A thin steel tube drives a helicopter's tail rotor, and each of its ends needs backing where a cross pin carries the torque. The tube is 5.95 mm outside and 5 mm inside, and the 2.5 mm pin crosses it 4 mm from its end. It turns at 6,300 rpm, and a hard yaw turn puts about 0.7 N m through the pin. Nothing may stand out past the tube's end, which slides in a cup. With two ends to a machine, 120 are needed a year.

On the tube alone the pin would press with 700 / 5.475 = 128 N on each wall, and the walls are only 0.475 mm thick: 128 / (2.5 x 0.475) = 108 MPa, rising and falling with every yaw. A solid core lets the pin bear along its whole length inside the tube.

The core is turned from stainless 303, which cuts cleanly at this size. At 4.9 mm it leaves 0.05 mm all round for adhesive. It is 14 mm long, so the bond reaches well past the pin, and even if it took all the torque it would see only 286 N over the 190 mm² that the chamfers and the pin hole leave, or 1.5 MPa.

The 2.5 mm hole is reamed, 4 mm from one end, for a pin without play. Both ends are chamfered, so that the plug starts easily and doesn't scrape the adhesive off.

The model, in build123d:

```python
"""Shaft plug. Bonded into each end of the drive tube; the drive pin goes through both."""

from build123d import *

X = Vector(1, 0, 0)
Z = Vector(0, 0, 1)
BASE = (Align.CENTER, Align.CENTER, Align.MIN)
LEAD_IN = 0.3
DRIVE_D = 6
DRIVE_BORE, DRIVE_PLUG, DRIVE_PIN, DRIVE_PIN_AT = 5, 14, 2.5, 4


def rounds(*steps, mode=Mode.ADD):
    """Diameters on the z axis, each as (diameter, from, to)."""
    for d, low, high in steps:
        with Locations((0, 0, low)):
            Cylinder(d / 2, high - low, align=BASE, mode=mode)


def pegs(d, length, along, points, mode=Mode.ADD):
    with Locations(*[Plane(p, z_dir=along) for p in points]):
        Cylinder(d / 2, length, align=BASE, mode=mode)


def holes(d, depth, along, points):
    """Holes from each point along a direction. The pin's is reamed, not tapped."""
    pegs(d, depth, along, points, Mode.SUBTRACT)


def lead_in(builder, *rims, size=LEAD_IN):
    """Chamfers the rims (diameter, z) that lie about the z axis."""
    circles = builder.edges().filter_by(GeomType.CIRCLE)
    chamfer([e for d, z in rims for e in circles if abs(2 * e.radius - d) < 1e-3 and (e.arc_center - Z * z).length < 1e-3], size)


def dowel(d, length):
    with BuildPart() as p:
        rounds((d, 0, length))
        lead_in(p, (d, 0), (d, length), size=0.1 * d)
    return p.part


with BuildPart() as p:
    add(dowel(DRIVE_BORE - 0.1, DRIVE_PLUG))
    holes(DRIVE_PIN, DRIVE_D, X, [(-DRIVE_D / 2, 0, DRIVE_PIN_AT)])

result = p.part
```
